A thin wing or tail panel must hold a servo that can be changed from below. This part carries it. The datum is the servo shaft's axis, at the middle of the case.

- Case: 35 mm along the shaft, from 7 ahead of the axis to 23 mm behind it, 10 mm high.
- Two lugs at mid height, 1.5 mm thick, have holes for M2 screws 11 mm ahead and 27 mm behind.
- A rib stands 22.5 mm from the middle, on the side away from the shaft's end.
- A web stands 36.5 mm behind the axis. A tube's rear side is 19 mm ahead of it.
- The skin slopes down to the rear. Above the level of the lugs' tops it leaves at least 4 mm beside the web, and 5 mm over the case.
- The servo's arm swings beyond the case's shaft end.

When stalled, the servo gives 1 N m and pushes its rod with 50 N. 240 a year.

Beside the web only 4 mm is free above the level of the lugs' tops, yet M2 threads must survive servo changes. A 3 mm aluminium plate does both, and laser cutting gives its outline in one step.

The plate is a C, 34.5 x 54.9 mm. Its opening is 30.6 mm long, 0.3 mm clear of the case at each end. It stays open on the shaft's side, so nothing stands near the arm. The plate's back and rear edges reach the rib and the web, where it is bonded into their corner. Its front edge stops 0.5 mm short of the tube.

Two tapped M2 holes lie 38 mm apart. The stalled servo pulls on one with 1 N m / 38 mm = 26 N, little for 3 mm of aluminium thread. The bars beside the opening are 11 and 13 mm wide.

CAD program (CadQuery, mm):

```python
"""Servo frame. Bonded in the corner between rib and web, clear of the tube.

x runs along the shaft toward its end, and y to the rear, both from the brief's datum.
z = 0 is the plate's underside, which lies on the lugs, 0.75 above the shaft's axis.
"""

import cadquery as cq

PLY = 3
WEB_PLY = 1.5
TRAILING = 144
REAR_SPAR = (31, 3.9)
REAR_D = 10
SURFACE_CHORD = 43
WEB_BACK = 8
HINGE_Y = TRAILING - SURFACE_CHORD
SERVO = (35, 30, 10)
SERVO_AHEAD = 46
SERVO_NOSE = 7
SERVO_LUGS = (-11, 27)
SERVO_ROOM = 22.5

x0, x1 = -SERVO_ROOM, 12
y0 = REAR_SPAR[0] + REAR_D / 2 + 0.5 - HINGE_Y + SERVO_AHEAD
y1 = SERVO_AHEAD - WEB_BACK - WEB_PLY - 0.15

window_x = -SERVO[0] / 2 - 0.3
window_y0 = -SERVO_NOSE - 0.3
window_y1 = SERVO[1] - SERVO_NOSE + 0.3

result = (
    cq.Workplane("XY")
    .polyline([
        (x0, y0),
        (x1, y0),
        (x1, window_y0),
        (window_x, window_y0),
        (window_x, window_y1),
        (x1, window_y1),
        (x1, y1),
        (x0, y1),
    ])
    .close()
    .pushPoints([(0, y) for y in SERVO_LUGS])
    .circle(2 / 2)
    .extrude(PLY)
)
```
